Each white boot of a toy robot has a toe in a contrasting colour, in two halves. This is the left boot's rear half, 300,000 a year. It completes the foot's shape and must keep the wheel axle from sliding out.

Measure from the hip axis, outward and down, and backward from the foot's mid-plane. The boot ends along a line through (12.8, 57.3), (24.5, 39) and (38.9, 33). The floor is 55.5 down. The axle lies at (7.5, 44), and its end is 13.5 mm back.

The boot's rear side has a shallow recess with its floor 14 mm back: a disc of 9.95 mm radius about (14, 42.8), open toward the toe along a sloping strap.

The front half has a 4.6 mm post at (22, 50) that stands 1 mm past the mid-plane. It takes one 2.3 × 8 mm screw from behind. The toe gets kicked and dropped on hard floors.

One screw has to hold two halves on a boot that has no thread for them. So the cap reaches back over the boot: a strap and a disc of 9.8 mm radius lie in the recess. When the screw draws the halves together, the two discs grip the boot between them.

The strap runs about 3 mm onto the toe's face. With a lap of less than 1 mm, it would hang at both ends on a neck about 1 mm thick, which has little more than a quarter of the bending strength of the strap's own 1.9 mm. The screw's counterbore cuts into the lap and leaves 1.2 mm beside the boot's edge; there the wall of the screw's tube backs it.

The disc also covers the axle's hole. Its inner face is 14 mm from the mid-plane, 0.5 mm beyond the axle's end, so the axle cannot leave. It is 1.9 mm thick with a low dome in the middle.

The toe is a 1.5 mm shell, cut to the boot's edge so that it butts there and cannot turn about the screw. Its lowest edge, on the strap, stays 0.8 mm above the floor.

A 7.2 mm tube takes the front half's post for 1 mm and seats the screw head 2.5 mm behind the mid-plane. Black ABS, injection moulded, is tough enough for kicks and needs no paint.

CAD program (FreeCAD, mm):

```python
"""Left toe cap rear.

The origin is on the hip axis, in the foot's mid-plane; z is up and y forward, so that down and backward are negative.
It is drawn as the right one, with x outward, and then mirrored: in the result outward is -x.
"""

import math

import FreeCAD as App
import Part
from FreeCAD import Vector

REAR = -1
WALL = 1.5
BOSS_DRAFT = 0.8
FAR = 45  # beyond every shell, along y
CLEAR_D = 2.5
COUNTERBORE_D = 4.8
TUBE_D, POST_D = 7.2, 4.6
SPIGOT, SEAT = 1.0, 2.5  # the post enters the tube, and the head bears, this far behind the parting
BOOT_EDGE = [(12.8, -57.3), (24.5, -39), (38.9, -33)]  # where the toe cap meets it
TOE = [(8, -54.6, 1), (44.2, -53, 1), (43, -42.4, 6), (29, -35.4, 20), (8, -33, 1)], [0.6, 14, 7, 5, 0.5]
TOE_HALF_T, TOE_SCREW = 14.8, (22, -50)
HUB_AT, HUB_R, HUB_DOME_R, HUB_FLOOR, HUB_FACE = (14, -42.8), 9.8, 4.2, 14, 15.9
STRAP = [(9.3, -54.7, 0.4), (14.3, -54.6, 0.4), (15.4, -53, 0), (19.5, -52.8, 0.4), (27.3, -40.6, 0.4), (25.3, -39.6, 0.4), (18, -40, 0), (11.8, -51, 0.8)]  # laps the toe's face by 3 mm, clear of its rounded underside
BACKWARD = Vector(0, REAR, 0)


def slope(degrees):
    return math.tan(math.radians(degrees))


def corners(points, y, inset=0.0, shrink=None):
    """(before, corner, after, turn) at each (x, z, corner radius) of an outline at y; its sides move in by inset (one value, or one a side) and its radii by shrink."""
    count, spots = len(points), [Vector(p[0], y, p[1]) for p in points]
    ways = [(spots[(k + 1) % count] - spots[k]).normalize() for k in range(count)]
    hand = math.copysign(1, sum(a.x * b.z - a.z * b.x for a, b in zip(spots, spots[1:] + spots[:1])))
    inward = [Vector(-w.z, 0, w.x) * hand for w in ways]
    insets = inset if isinstance(inset, list) else [inset] * count
    shrink = inset if shrink is None else shrink
    turns = [math.atan2(ways[k].dot(inward[k - 1]), ways[k].dot(ways[k - 1])) for k in range(count)]
    moved = [spots[k] + inward[k] * insets[k] + ways[k] * ((insets[k - 1] - insets[k] * math.cos(t)) / math.sin(t)) for k, t in enumerate(turns)]
    lengths = [(moved[(k + 1) % count] - moved[k]).dot(ways[k]) for k in range(count)]
    assert min(lengths) > 0, "the inset swallows a side"
    radii = [max(p[2] - math.copysign(1, t) * shrink, 0.3) if len(p) > 2 and p[2] else 0 for p, t in zip(points, turns)]
    reach = [r * math.tan(abs(t) / 2) for r, t in zip(radii, turns)]
    fit = [min(1, 0.94 * lengths[k] / (reach[k] + reach[(k + 1) % count] or 1e-9)) for k in range(count)]
    reach = [r * min(fit[k], fit[k - 1]) for k, r in enumerate(reach)]
    return [(p - ways[k - 1] * reach[k], p, p + ways[k] * reach[k], abs(turns[k])) for k, p in enumerate(moved)]


def outline(points, y, inset=0.0):
    spots, edges = corners(points, y, inset), []
    for (before, corner, after, turn), following in zip(spots, spots[1:] + spots[:1]):
        if before != after:
            chord = (before + after) * 0.5
            middle = chord + (corner - chord) * (math.tan(turn / 4) / math.tan(turn / 2))
            edges.append(Part.Arc(before, middle, after).toShape())
        edges.append(Part.LineSegment(after, following[0]).toShape())
    return Part.Wire(edges)


def sculpted(contours):
    """A smooth solid through control contours, each a list of Bezier sides."""
    faces = []
    for contour in (contours[0], contours[-1]):
        edges = []
        for side in contour:
            if len(side) > 2:
                curve = Part.BezierCurve()
                curve.setPoles(list(side))
            else:
                curve = Part.LineSegment(*side)
            edges.append(curve.toShape())
        faces.append(Part.Face(Part.Wire(edges)))
    for sides in zip(*contours):
        surface = Part.BezierSurface()
        surface.increase(len(sides[0]) - 1, len(sides) - 1)
        for v, side in enumerate(sides, 1):
            for u, pole in enumerate(side, 1):
                surface.setPole(u, v, pole)
        faces.append(surface.toShape())
    return Part.Solid(Part.Shell(faces))


def slab(points, y0, y1, draft=0.0):
    """An outline drawn from y0 to y1; it widens on the way by the draft."""
    if not draft:
        return Part.Face(outline(points, y0)).extrude(Vector(0, y1 - y0, 0))
    return Part.makeLoft([outline(points, y0), outline(points, y1, -abs(y1 - y0) * slope(draft))], True, True)


def pillow(shape, depth, side, wall=0.0, full=0.85):
    """A rounded body on an outline: each side rolls in by its own inset on the way up to depth. With wall: the room inside."""
    points, insets = shape
    high, contours = depth - wall, []
    for roll, rise in ((0, 0), (0, full), (1 - full, 0.98), (1, 1)):
        spots, sides = corners(points, side * rise * high, [wall + e * roll + rise * high * slope(2) for e in insets], wall), []
        for (before, corner, after, turn), following in zip(spots, spots[1:] + spots[:1]):
            pull = 4 / 3 * math.tan(turn / 4) / math.tan(turn / 2)
            sides += [(before, before + (corner - before) * pull, after + (corner - after) * pull, after), (after, following[0])]
        contours.append(sides)
    return sculpted(contours)


def screw_tube(at):
    return Part.makeCone(TUBE_D / 2, TUBE_D / 2 + FAR * slope(BOSS_DRAFT), FAR, Vector(at[0], 0, at[1]), BACKWARD)


def screw_bores(at):
    """Socket for the post, clearance hole and counterbore of a rear shell."""
    bore, socket, clear = COUNTERBORE_D / 2, POST_D / 2 + 0.1, CLEAR_D / 2
    start = Vector(at[0], 1, at[1])
    return [
        Part.makeCone(socket + 0.1, socket, 1 + SPIGOT, start, BACKWARD),
        Part.makeCylinder(clear, FAR, start, BACKWARD),
        Part.makeCone(bore, bore + FAR * slope(BOSS_DRAFT), FAR, Vector(at[0], -SEAT, at[1]), BACKWARD),
    ]


def hub_cover(y0, y1):
    """The disc over the axle, and the strap that joins it to the toe cap."""
    disc = Part.makeCylinder(HUB_R, abs(y1 - y0), Vector(HUB_AT[0], y0, HUB_AT[1]), BACKWARD)
    return disc.fuse(slab(STRAP, y0, y1)).removeSplitter()


def hub_dome(side):
    rise = 2.2
    radius = (HUB_DOME_R**2 + rise**2) / (2 * rise)
    centre = Vector(HUB_AT[0], side * (HUB_FACE + rise - radius), HUB_AT[1])
    foot = 90 - 2 * math.degrees(math.atan2(rise, HUB_DOME_R))
    return Part.makeSphere(radius, centre, BACKWARD, foot, 90, 360)


def toe_half(side, wall=0.0):
    return pillow(TOE, TOE_HALF_T, side, wall, 0.72)


def toe_trim(side):
    """The boot, which the toe cap butts against."""
    return slab([(-10, BOOT_EDGE[0][1]), *BOOT_EDGE, (BOOT_EDGE[-1][0], -10), (-10, -10)], side * 20, -side, BOSS_DRAFT)


def toe_cap(side, boss):
    room = toe_half(side, WALL).cut(boss)
    cap = toe_half(side).cut(room).cut(toe_trim(side))
    cap = cap.fuse(hub_cover(side * HUB_FLOOR, side * HUB_FACE)).removeSplitter()
    return cap.fuse(hub_dome(side)).removeSplitter()


piece = toe_cap(REAR, screw_tube(TOE_SCREW))
for hole in screw_bores(TOE_SCREW):
    piece = piece.cut(hole)

result = piece.mirror(Vector(0, 0, 0), Vector(1, 0, 0))
Part.show(result)
```
